- The palm of a four-finger fruit gripper. It also clamps the upper half of each finger root.
- Datum: the wrist's top face, on the tool axis.
- Four root axes, 90° apart, each pass 26 mm out at height 26.5 and rise outward at 30°.
- Each neck is a 17 × 13 mm oval, to be pinched 0.15 mm a side. Its flange starts 5 mm behind that point, along the axis.
- The cover closes the lower halves, meeting this part in planes along the root axes.
- Below stands a manifold. Its top, at height 31.5, is 29 mm square between the flanges' four sloping seats, and 40 mm across its rounded corners. It has a central 13 mm bore, with a brass M4 insert whose head is at height 24.5.
- The flanges and a seal push up with about 0.7 kN. A knock of 250 N can come sideways.
- Juice, rinsing, food contact. Keep below height 40. 200 a year.

One M4 screw on the tool axis can close all four roots, provided that something rigid ends its travel. A 12.9 mm boss does this: it enters the manifold's bore and bottoms on the insert at height 24.5. Tightened to 1.5 N m, the screw gives about 1.5 / (0.2 × 0.004) = 1.9 kN, well over the 0.7 kN of push.

The part is milled from 6061-T6, underside first, then tumbled and anodised. The hollow's sloping walls press on the flanges through 5 mm lips. Its roof at 32.6 clears the manifold by 1.1 mm and leaves a 2.4 mm palm at height 35, about 41 mm square inside its bevels. Oval notches of 16.7 × 12.7 mm pinch the necks.

The screw head is sunk in a 7.5 mm bore, so fruit can't touch it, though juice will collect there. The top edges are bevelled, and gabled niches hollow the corners.

The part in CadQuery (millimetres):

```python
"""Centre piece."""

import math
import cadquery as cq

FINGERS = 4
ROOT_RISE = 30  # of a root's axis over the level, and the lean of every face that is square to it
ROOT_R, ROOT_Z = 26, 26.5  # where a root's axis leaves the centre piece
NECK_W, NECK_H = 17, 13
LIP_T = 5  # of the centre piece, in front of the flange
PINCH = 0.15  # a side, of the neck in its notch: it holds a finger and leaves no crevice
LEAD_IN = 0.5
PALM_Z, PALM_D, PALM_EDGE = 35, 58.5, 0.8
NICHE_D = 55  # the floor of the niche in each corner
NICHE_TOP, NICHE_SPREAD, NICHE_ROUND, NICHE_FLARE = 31.5, 42, 3, 40  # apex height, half angle, apex radius, lean of its walls
POCKET_Z, POCKET_CORNER = 32.6, 8
BOSS_D, BOSS_Z = 13, 24.5  # the boss bottoms on the insert's head, and is the clamp's hard stop
PALM_BORE_D, PALM_BORE_Z = 7.5, 27.5
PILOT_PLAY = 0.1  # off the diameter of every pilot
SPLIT_Z = 6
M4_CLEAR = 4.5
RISE = math.radians(ROOT_RISE)
ROOT = cq.Plane(origin=(ROOT_R, 0, ROOT_Z), xDir=(0, 1, 0), normal=(math.cos(RISE), 0, math.sin(RISE)))  # z out along the root, y to the gripping side
NOTCH_W, NOTCH_H = NECK_W - 2 * PINCH, NECK_H - 2 * PINCH
BIG = 120


def face_radius(along, z):
    """How far from the tool axis, at height z, the face lies that is square to a root, so far along it."""
    return ROOT_R + along / math.cos(RISE) - (z - ROOT_Z) * math.tan(RISE)


def pocket(bottom):
    """The hollow of centre piece and cover, whose four flat sides press on the flanges"""
    grow = (POCKET_Z - bottom) * math.tan(RISE)
    width = 2 * face_radius(-LIP_T, bottom)
    outline = cq.Sketch().rect(width, width).vertices().fillet(POCKET_CORNER + grow)
    return (
        cq.Workplane("XY", origin=(0, 0, bottom))
        .placeSketch(outline)
        .extrude(POCKET_Z - bottom, taper=ROOT_RISE)
    )


def niche():
    """The gabled hollow between two roots, on the +x side; its walls flare outward."""
    spread = math.radians(NICHE_SPREAD)
    centre = NICHE_TOP - NICHE_ROUND  # of the apex round
    gables = []
    for depth in (-NICHE_ROUND, NICHE_ROUND):
        radius = NICHE_ROUND + depth * math.tan(math.radians(NICHE_FLARE))
        peak = centre + radius / math.sin(spread)
        reach = (peak - SPLIT_Z) * math.tan(spread)
        x, y = radius * math.cos(spread), centre + radius * math.sin(spread)  # where the round meets a wall
        gable = (
            cq.Workplane("YZ", origin=(NICHE_D / 2 + depth, 0, 0))
            .moveTo(-reach, SPLIT_Z)
            .lineTo(-x, y)
            .threePointArc((0, centre + radius), (x, y))
            .lineTo(reach, SPLIT_Z)
            .close()
        )
        gables.append(gable.val())
    hollow = cq.Workplane(obj=cq.Solid.makeLoft(gables, True))
    return hollow.cut(cq.Workplane("XY").circle(NICHE_D / 2).extrude(BIG / 2, both=True))


side = 2 * face_radius(0, PALM_Z)
bevel_z = PALM_Z - PALM_EDGE / (1 - math.tan(RISE))  # where the 45 degree bevel meets the side face
half = [
    (0, ROOT_Z - ROOT_R * math.tan(RISE)),
    (ROOT_R, ROOT_Z),  # the joint with the cover runs along the root's axis
    (face_radius(0, bevel_z), bevel_z),  # side face
    (side / 2 - PALM_EDGE, PALM_Z),
]
profile = (
    cq.Workplane("XZ")
    .polyline(half + [(-x, z) for x, z in reversed(half[1:])])
    .close()
    .extrude(BIG / 2, both=True)
)
palm = (
    cq.Workplane("XY", origin=(0, 0, PALM_Z))
    .circle(PALM_D / 2)
    .extrude(-PALM_Z / 2)
    .intersect(profile)
    .intersect(profile.rotate((0, 0, 0), (0, 0, 1), 90))
    .cut(pocket(SPLIT_Z))
)

notch = cq.Workplane(ROOT).slot2D(NOTCH_W, NOTCH_H).extrude(LIP_T + 1, both=True)
corner = niche()
for k in range(FINGERS):
    angle = 360 / FINGERS * k
    palm = palm.cut(notch.rotate((0, 0, 0), (0, 0, 1), angle))
    palm = palm.cut(corner.rotate((0, 0, 0), (0, 0, 1), angle + 45))

boss = (
    cq.Workplane("XY", origin=(0, 0, BOSS_Z))
    .circle((BOSS_D - PILOT_PLAY) / 2)
    .extrude(POCKET_Z - BOSS_Z)
    .faces("<Z")
    .chamfer(LEAD_IN)
)
palm = (
    palm.union(boss)
    .faces(">Z")
    .workplane(origin=(0, 0, PALM_Z))
    .cboreHole(M4_CLEAR, PALM_BORE_D, PALM_Z - PALM_BORE_Z)
)

result = palm
```
